Halfway down the gear train of a micro servo, a wheel must turn 3.1 times slower than the steel pinion that drives it, which has 10 teeth of module 0.3, 20° and shift +0.6, at 6.2 mm centres. At stall it passes 0.079 N m to an 11-tooth pinion of 4.26 mm tip and 3.0 mm root diameter, fixed in it on the same axis. From its lower face, a bearing collar 2.8 mm across reaches 0.2 mm up into it, and another gear turns above it at 1.55 mm; the case is 10 mm wide inside, centred on the axis, and the yearly need is 20,000.

At a working radius of 4.69 mm, 0.079 N m is 17 N on the teeth. With a 1.2 mm face, 17 / (1.2 x 0.3) = 47 MPa, or about 140 MPa at the root with a form factor of 3. That is too near brass's fatigue limit for a part that reverses all day. 42CrMo4 as sold carries it without heat treatment, so the teeth stay as the hob leaves them.

Thirty-one teeth with a shift of -0.43 come to 9.64 mm across, which leaves about 0.2 mm to each wall. The 1.2 mm face stays 0.35 mm below the gear above.

The hole is broached to the pinion's tooth form, cut off at 3.69 mm, so that the pinion's teeth key into it. Its inner circle is 3.1 mm. That clears the pinion's root and leaves 0.15 mm round the collar, which centres the gear during assembly.

The model, in FreeCAD:

```python
"""Third wheel."""

from math import acos, cos, degrees, pi, radians, sin, tan

import FreeCAD as App
import Part
from FreeCAD import Vector

MODULE = 0.3
PRESSURE_ANGLE, BACKLASH = 20, 0.01  # off each gear; the shifts give the two fast meshes as much again
# teeth, shift, tip_d
PINIONS = [(7, 0.55, 2.93), (8, 0.55, 3.25), (10, 0.6, 3.9), (11, 0.75, 4.26), (10, 0.6, 3.9)]
WHEELS = [(15, -0.5, 4.88), (30, -0.64, 9.3), (31, -0.43, 9.64), (30, -0.58, 9.25), (31, -0.43, 9.64)]
FACES = [0.7, 0.9, 1.2, 1.6, 3]
STUB_D = {1: 2.6, 2: 3.3, 3: 3.7, 4: 3.3}  # a pinion's teeth, turned down, key it into its wheel
WHEEL_BORE_D = {1: 2.1, 2: 2.7, 3: 3.1, 4: 2.7}
LIGHT_PRESS = 0.01


def polar(radius, angle):
    return Vector(radius * cos(angle), radius * sin(angle), 0)


def toothed(gear, outside_d=None):
    """The outline of an involute gear, with a tooth on +X."""
    teeth, shift, tip_d = gear
    alpha, step = radians(PRESSURE_ANGLE), 2 * pi / teeth
    pitch_r, tip = MODULE * teeth / 2, (outside_d or tip_d) / 2
    base, root = pitch_r * cos(alpha), pitch_r + MODULE * (shift - 1.25)
    foot, thick = max(root, base), MODULE * (pi / 2 + 2 * shift * tan(alpha)) - BACKLASH

    def flank(side, radius, middle=0):
        roll = acos(min(1, base / radius))
        return polar(radius, middle + side * (thick / (2 * pitch_r) + tan(alpha) - alpha - tan(roll) + roll))

    tooth = []
    for side in (-1, 1):
        points = [flank(side, foot + (tip - foot) * (k / 4) ** 2) for k in range(5)]
        tooth.append(Part.Arc(*points[:3]).toShape())
        tooth.append(Part.Arc(*points[2:]).toShape())
        if foot > root:
            tooth.append(Part.LineSegment(flank(side, root), flank(side, foot)).toShape())
    tooth.append(Part.Arc(flank(-1, tip), Vector(tip, 0, 0), flank(1, tip)).toShape())
    tooth.append(Part.Arc(flank(1, root), polar(root, step / 2), flank(-1, root, step)).toShape())

    edges = [edge.rotated(Vector(0, 0, 0), Vector(0, 0, 1), degrees(k * step)) for k in range(teeth) for edge in tooth]
    return Part.Face(Part.Wire(Part.sortEdges(edges)[0]))


stage = 3

height = FACES[stage - 1]
wheel = toothed(WHEELS[stage - 1]).extrude(Vector(0, 0, height))
stub = toothed(PINIONS[stage], STUB_D[stage] - LIGHT_PRESS).extrude(Vector(0, 0, height))
bore = Part.makeCylinder(WHEEL_BORE_D[stage] / 2, height)

result = wheel.cut(stub).cut(bore)
Part.show(result)
```
